- 300 a year, for an indoor truck with a battery bay that has a lift-off door on each side.
- The part holds the top of one door and ties the bay's two cross walls together there.
- Walls: steel, with faces 347 mm apart.
- Door: its 3 mm top flange lies on the part and takes two M6 x 12 screws, 60 and 277 mm from the rear wall's face.
- Sideways room: 35 mm, from the battery's end to the chassis's side plate. The battery is sometimes hoisted straight up past it. The screws stand 15 mm in from the side plate.
- Room below: 33 mm from the flange's underside to the battery's top, which also rolls out sideways.
- Load: a person tugging at the door, about 200 N.

A length of flat bar does all of this, sawn to 347 mm so that it just fills the gap between the walls. S235 welds easily and is strong enough for a tug of 200 N.

I take 30 x 10 mm. At 30 wide, with the screws on its middle line, it lies against the side plate and leaves 5 mm for the battery on its way up. At 10 thick it leaves 23 mm over the battery when that rolls out.

The thickness also suits the screws. An M6 x 12 loses 3 mm in the door's flange and finds 9 mm of thread, so the bar itself can be tapped and needs no nuts that nobody could reach. The two holes go right through.

CAD program (FreeCAD, mm):

```python
"""Door bar. x is measured from the truck's load axle, so the rear wall's face lies at x = 900; the bar's top lies on z = 0."""

import FreeCAD as App
import Part
from FreeCAD import Vector

PLATE = 10
BAY_REAR = 890
BAY_FRONT = 1257
BULKHEAD_X = BAY_FRONT - PLATE
DOOR_PINS = (960, 1177)
DOOR_BAR = (30, 10)


def holes(shape, d, points, depth):
    """Plain holes in the shape, straight down from the given points."""
    for p in points:
        shape = shape.cut(Part.makeCylinder(d / 2, depth, p, Vector(0, 0, -1)))
    return shape


def block(x0, x1, y0, y1, z0, z1):
    return Part.makeBox(x1 - x0, y1 - y0, z1 - z0, Vector(x0, y0, z0))


bar = block(BAY_REAR + PLATE, BULKHEAD_X, -DOOR_BAR[0] / 2, DOOR_BAR[0] / 2, -DOOR_BAR[1], 0)
bar = holes(bar, 6, [Vector(x, 0, 1) for x in DOOR_PINS], DOOR_BAR[1] + 2)

result = bar
Part.show(result)
```
